Each brush head swings up and down on a link between two feet on the robot's deck. Design the foot.

Measure outward from the link's end face and up from the deck. The pivot is a 12 mm pin at 29 mm height. Its plain part ends 25 mm out, under an 18 mm head. It runs in a polymer bush, 14 mm outside with a 19 mm sleeve, whose 1 mm flange faces the link. Two 6 mm dowels stand 5 mm out of the deck at 12 and 60 mm. M6 threads lie below the deck at 45 and 74 mm. All four are straight below the pin's axis.

The worst load is 2 kN along the direction of travel, when one end of the head hits something. The head swings about 22° in all. Feet go on and off with the link. Wet, outdoors; 200 a year.

The foot is an L milled from 6061 bar: a lug for the bush and a 44 × 85 × 10 mm base that reaches outward, where the screws are clear of the lug and easy to get at.

The lug is 23 mm thick, so the whole 19 mm sleeve is supported. It starts 1.4 mm from the link, which leaves the flange 0.4 mm of play, and ends 0.6 mm inside the pin's head.

At 2 kN the bush sees 2,000 / (12 × 19) = 8.8 MPa. The lug is 30 mm wide and bends at about 11 MPa where it meets the base, with 5.5 mm fillets there.

Two reamed holes, 0.03 mm over the dowels' nominal size and with lead-ins, let the foot drop into place by hand. The dowels then fix its position, so the M6 screws pass through plain clearance holes.

CAD program (build123d, mm):

```python
"""Pivot foot.

The origin is on the deck, below the pivot, at the lug's inner face: 1.4 mm out from the link's end face. y points outward, z up.
FOOT_SCREW_YS and FOOT_DOWEL_YS count from the link's middle, 70 mm inside its end face.
"""

import math
from functools import cache
from build123d import *

CLEAR = {3: 3.4, 4: 4.5, 5: 5.5, 6: 6.6, 8: 9.0, 10: 11.0}  # ISO 273, medium
LEAD_IN = 0.5
DOWEL_FREE = 0.03
DECK_Z = 170
BRUSH_D = 180
BRUSH_Z = BRUSH_D / 2
ARM_TILT = 17
PIVOT_U = 373
PIVOT_Z = BRUSH_Z + PIVOT_U * math.sin(math.radians(ARM_TILT))
LINK_HALF = 70
FOOT, FOOT_Y, FOOT_LUG, FOOT_SCREW_YS = (44, 85, 10), LINK_HALF + 1.4, (30, 23), (115, 144)
FOOT_DOWEL, FOOT_DOWEL_YS, FOOT_DOWEL_DEPTH = (6, 18), (82, 130), 6.5
UNDER = (Align.CENTER, Align.CENTER, Align.MAX)
X, Y, Z = Vector(1, 0, 0), Vector(0, 1, 0), Vector(0, 0, 1)
MIDDLE = [(0, 0)]


def face_at(origin, normal, x_dir=None):
    normal = Vector(normal)
    return Plane(origin, x_dir=x_dir or (Y if abs(normal.X) > 0.99 else X), z_dir=normal)


def drill(plane, spots, d, depth):
    with Locations(*[plane.location * Pos(*spot) for spot in spots]):
        Cylinder(d / 2, depth, align=UNDER, mode=Mode.SUBTRACT)


def seat(plane, d, depth):
    """A bore with its lead-in."""
    drill(plane, MIDDLE, d, depth)
    with Locations(plane):
        Cone(d / 2 - LEAD_IN, d / 2 + LEAD_IN, 2 * LEAD_IN, align=UNDER, mode=Mode.SUBTRACT)


def ream(plane, spots, d, depth):
    """A blind reamed hole, with the drill's hole beyond it."""
    drill(plane, spots, d, depth)
    drill(plane, spots, round(d - 0.3, 1), depth + 1.5)


FOOT_H = PIVOT_Z - DECK_Z


def foot_lug():
    """Seen along the pivot, on the lug's inner face."""
    with BuildSketch(Plane.XZ) as sketch:
        Rectangle(FOOT[0], FOOT[2], align=(Align.CENTER, Align.MIN))
        Rectangle(FOOT_LUG[0], FOOT_H, align=(Align.CENTER, Align.MIN))
        with Locations((0, FOOT_H)):
            Circle(FOOT_LUG[0] / 2)
        fillet([v for v in sketch.vertices() if abs(v.Y - FOOT[2]) < 0.01 and abs(v.X) < FOOT[0] / 2 - 1], 5.5)
    return sketch.sketch


@cache
def make_pivot_foot():
    with BuildPart() as foot:
        Box(*FOOT, align=(Align.CENTER, Align.MIN, Align.MIN))
        extrude(foot_lug(), FOOT_LUG[1], dir=Y)
        seat(face_at((0, 0, FOOT_H), -Y), 14, FOOT_LUG[1])
        drill(Plane.XY.offset(FOOT[2]), [(0, y - FOOT_Y) for y in FOOT_SCREW_YS], CLEAR[6], FOOT[2])
        ream(face_at((0, 0, 0), -Z), [(0, FOOT_Y - y) for y in FOOT_DOWEL_YS], FOOT_DOWEL[0] + DOWEL_FREE, FOOT_DOWEL_DEPTH)
        for y in FOOT_DOWEL_YS:
            seat(face_at((0, y - FOOT_Y, 0), -Z), FOOT_DOWEL[0] + DOWEL_FREE, FOOT_DOWEL_DEPTH)
    return foot.part


result = make_pivot_foot()
```
